One cap design must close both ends of an underwater crawler's electronics tube, proved at 7.5 bar from outside; 20 are needed a year. The aluminium tube is 150 mm outside, with a bore of 145.6 mm for 9.2 mm, a 20° ramp, then a 143.6 mm sealing bore to 29 mm from the end, and four 4.5 mm holes for M4 screws 5 mm from the end. Each cap takes one M20 and six M12 sealed fittings, mostly wet connectors, whose plugs are 28 and 20 mm across, and a 30 mm anode on an M5 screw; inside, a tray's lip, 90 mm wide and reaching from the axis to 23 mm above it, is held by M4 screws at x ±22, 14 mm up, an earth wire needs an M4 screw, and the cap must be easy to draw in sea-going service.

Proof pressure pushes with 0.75 × π/4 × 143.6² = 12 kN. A 150 mm flange rests on the tube's end and takes it. I turn the cap from 6061-T6 bar and hard anodise it, all but the seats of the earth screw and the anode: the oxide insulates, so both must be bare metal.

The 28 mm spigot has a 145.45 mm step for the wide mouth and a 143.45 mm land with two O-ring grooves.

The end is 15 mm thick, since its blind threads may not leak. The deepest, M4 from inside, ends 12.6 mm down with its drill point. Over the 130 mm recess the stress is 1.24 × 0.75 × 65²/15² = 17 MPa. Even doubled for the ports, that is low.

The tray's lip splits the ports into two rows. The M20 lies 38 mm above the axis with an M12 at 34 mm on each side; four M12 lie 28 mm below it, 28 mm apart, which leaves 8 mm between plugs. Seen from inside, the anode sits at the left, the earth screw at the right. Two pry slots in the flange free the cap.

The model, in build123d:

```python
"""Housing cap."""

import math
from collections import namedtuple
from build123d import *

PITCH = {2: 0.4, 3: 0.5, 4: 0.7, 5: 0.8, 6: 1, 8: 1.25, 10: 1.5, 12: 1.75, 16: 2, 20: 1.5}
CORE = {2: 1.6, 3: 2.5, 4: 3.3, 5: 4.2, 6: 5, 8: 6.8, 10: 8.5, 12: 10.2, 16: 14, 20: 18.5}
POINT = 0.3  # height of a 118 degree drill point, in diameters
RUN_OUT = 3  # pitches drilled below a blind thread
Bore = namedtuple("Bore", "at along d depth tapped through sink", defaults=(False, False, 0))
UP = (0, 0, 1)
DOWN = (0, 0, -1)
SIDES = (-1, 1)


def polar(r, angle):
    return r * math.cos(math.radians(angle)), r * math.sin(math.radians(angle))


def ring_of(diameter, count, start=0):
    return [polar(diameter / 2, start + 360 * k / count) for k in range(count)]


def radial(diameter, z, count, start, *hole):
    """Holes that point at the axis, evenly spaced round it."""
    return [Bore((x, y, z), (-2 * x / diameter, -2 * y / diameter, 0), *hole) for x, y in ring_of(diameter, count, start)]


GROOVE_DEPTH = 2.8
GROOVE_W = 4.8
SPIGOT_L, SPIGOT_PLAY, SPIGOT_SCREW, SPIGOT_GROOVES = 28, 0.15, 5, (12.5, 20)
Mouth = namedtuple("Mouth", "wider length")  # a tube's mouth clears the O-rings until they are past its holes
MOUTH = Mouth(2, 9.2)
PRY_SLOT = (14, 3, 6)
MAIN_THREAD = 20
PORT_THREAD = 12
HULL_D = 150
HULL_BORE = 143.6
HULL_CAP_T, HULL_FLOOR, HULL_RECESS = 6, 15, 130
MAIN_PORT, TOP_PORTS, LOW_PORTS = (0, 38), [(-34, 38), (34, 38)], [(x, -28) for x in (-42, -14, 14, 42)]
TRAY_SCREWS = [(-22, 14), (22, 14)]
EARTH_AT = (52, 12)
ANODE_AT = (-54, 4)


def axis_at(at, along, x_dir=None):
    return Plane(origin=at, z_dir=along, x_dir=x_dir).location


def broken(stations):
    """(diameter, z, chamfer) stations of a turned wall as (radius, z) points, with the chamfers cut."""
    corners = [Vector(s[0] / 2, s[1]) for s in stations]
    points = []
    for k, (corner, station) in enumerate(zip(corners, stations)):
        if len(station) < 3:
            points.append(corner)
        else:
            points += [corner + (other - corner).normalized() * station[2] for other in (corners[k - 1], corners[(k + 1) % len(corners)])]
    return [(round(p.X, 4), round(p.Y, 4)) for p in points]


def half_section(stations):
    with BuildSketch(Plane.XZ) as sketch:
        with BuildLine():
            Polyline(*broken(stations), close=True)
        make_face()
    return sketch.sketch


def cut_grooves(grooves):
    """Each is (root diameter, z, width)."""
    for root, z, width in grooves:
        revolve(half_section([(root, z), (root + 120, z), (root + 120, z + width), (root, z + width)]), Axis.Z, mode=Mode.SUBTRACT)


def drill(bores):
    """Plain and tapped holes; a blind one ends in the drill's point."""
    tools = []
    for b in bores:
        core = CORE[b.d] if b.tapped else b.d
        floor = b.depth + (RUN_OUT * PITCH[b.d] if b.tapped else 0)
        wall = [(b.sink, -1), (b.sink, 0), (b.d, (b.sink - b.d) / 2)] if b.sink else [(b.d, -1)]
        if b.through:
            wall += [(b.d, b.depth + 1), (0, b.depth + 1)]
        else:
            wall += [(b.d, b.depth), (core, b.depth)] * b.tapped + [(core, floor), (0, floor + POINT * core)]
        tools.append(axis_at(b.at, b.along) * Solid.revolve(half_section([(0, -1), *wall]).face(), 360, Axis.Z))
    add(tools, mode=Mode.SUBTRACT)


def seal_grooves(bore, starts, depth=GROOVE_DEPTH, width=GROOVE_W):
    return [(round(bore - 2 * depth, 2), z, width) for z in starts]


def spigot_wall(bore, mouth, z, length):
    """Stations from a cap's flange: a step that fills the mouth, then the land of the O-rings."""
    wide, land, step = bore + mouth.wider - SPIGOT_PLAY, bore - SPIGOT_PLAY, z + mouth.length - 0.2
    return [(wide, z), (wide, step, 0.3), (land, step), (land, z + length, 1)]


def cut_pry_slots(d):
    """Two in the flange below z = 0, where a screwdriver bears on the tube's end."""
    length, width, depth = PRY_SLOT
    for side in SIDES:
        with BuildSketch(Plane.YZ.offset(side * (d / 2 - depth))) as slot:
            with Locations((0, -width / 2)):
                SlotOverall(length, width)
        extrude(slot.sketch, side * depth, mode=Mode.SUBTRACT)


def cap_section(d, t, bore, recess, floor):
    """A flange below z = 0 and a hollow spigot above it."""
    return [(0, -t), (d, -t, 1), (d, 0), *spigot_wall(bore, MOUTH, 0, SPIGOT_L), (recess, SPIGOT_L, 0.5), (recess, floor - t), (0, floor - t)]


HULL_STEP = HULL_BORE + MOUTH.wider - SPIGOT_PLAY
HULL_CAP_SECTION, HULL_CAP_GROOVES = cap_section(HULL_D, HULL_CAP_T, HULL_BORE, HULL_RECESS, HULL_FLOOR), seal_grooves(HULL_BORE, SPIGOT_GROOVES)
HULL_CAP_PORTS = [Bore((x, y, -HULL_CAP_T), UP, MAIN_THREAD if (x, y) == MAIN_PORT else PORT_THREAD, HULL_FLOOR, True, True)
                  for x, y in [MAIN_PORT] + TOP_PORTS + LOW_PORTS]
HULL_CAP_HOLES = radial(HULL_STEP, SPIGOT_SCREW, 4, 45, 4, 9, True) + [
    Bore((x, y, HULL_FLOOR - HULL_CAP_T), DOWN, 4, 9.5, True) for x, y in TRAY_SCREWS + [EARTH_AT]] + [
    Bore((*ANODE_AT, -HULL_CAP_T), UP, 5, 8.5, True)]

with BuildPart() as cap:
    revolve(half_section(HULL_CAP_SECTION), Axis.Z)
    cut_grooves(HULL_CAP_GROOVES)
    cut_pry_slots(HULL_D)
    drill(HULL_CAP_PORTS + HULL_CAP_HOLES)

result = cap.part
```
